Four of these hold a camera's carrier plate under a drone's frame, 800 a year in all. Taking the underside of the frame's lower plate as datum, the carrier's top face lies 132 mm below it; both plates are 1.9 mm thick with 5.5 mm holes for M5 × 10 screws at 38 mm to each side and 24 mm fore and aft of the camera's axis, and each post passes a 12.5 mm hole in a plastic belly shell on the way. The camera and carrier weigh about 0.4 kg, the rotors shake the frame at up to 50 Hz, and rain and spray reach everything.

Weight is no issue here; sway is. With both ends held square, a solid 9.5 mm bar of 6061 gives 12 × 69,000 × 404 / 132³ = 145 N/mm, and four of them under 0.4 kg sway at about 190 Hz at best, well above the rotors' 50 Hz. The bar also leaves 1.5 mm all round in the belly shell's hole.

Each post is turned from bar to 132 mm, so its faced ends set the carrier's height and stand square on both plates. The ends are tapped M5, 12 mm deep: a 10 mm screw through 1.9 mm of plate engages 8.1 mm and can't bottom. Around the thread 2.3 mm of wall remains. Both ends are alike, so a post can't be fitted upside down, and it is anodised against the spray.

The model, in build123d:

```python
"""Camera post. z = 0 is the underside of the frame's lower plate, and z points down to the carrier."""

import math
from build123d import *

PITCH = {3: 0.5, 4: 0.7, 5: 0.8, 6: 1, 12: 1.75, 16: 1.5}
POST_D, POST_THREAD = 9.525, 12
CAMERA_POST = 132


def corner(before, at, after, radius):
    """Start, middle and end of the arc that rounds a corner."""
    a, b = (before - at).normalized(), (after - at).normalized()
    half = math.acos(max(-1, min(1, a.dot(b)))) / 2
    reach = radius / math.tan(half)
    return at + a * reach, at + (a + b).normalized() * (radius / math.sin(half) - radius), at + b * reach


def rounded_path(points, radii, closed=False):
    edges, stops = [], []
    for k, (p, r) in enumerate(zip(points, radii)):
        stops.append(corner(points[k - 1], p, points[(k + 1) % len(points)], r) if r else (p, None, p))
    for k, (start, middle, end) in enumerate(stops):
        if middle is not None:
            edges.append(Edge.make_three_point_arc(start, middle, end))
        following = stops[(k + 1) % len(stops)][0]
        if (closed or k < len(stops) - 1) and (following - end).length > 1e-5:
            edges.append(Edge.make_line(end, following))
    return Wire(edges)


def outline(points, radius=0):
    """A face through points (x, y) or (x, y, corner radius)."""
    if sum(a[0] * b[1] - a[1] * b[0] for a, b in zip(points, [*points[1:], points[0]])) < 0:
        points = points[::-1]
    return Face(rounded_path([Vector(p[0], p[1]) for p in points], [p[2] if len(p) > 2 else radius for p in points], closed=True))


def post_profile(length):
    r, core, deep = POST_D / 2, (5 - PITCH[5]) / 2, POST_THREAD + 3
    end = [(0, deep + core * 0.6), (core, deep), (core, POST_THREAD), (2.5, POST_THREAD), (2.5, 0), (r - 0.4, 0), (r, 0.4)]
    return [*end, *[(x, length - z) for x, z in end[::-1]]]


profile = post_profile(CAMERA_POST)

with BuildPart() as body:
    with BuildSketch(Plane.XZ):
        add(outline(profile))
    revolve(axis=Axis.Z)

result = body.part
```
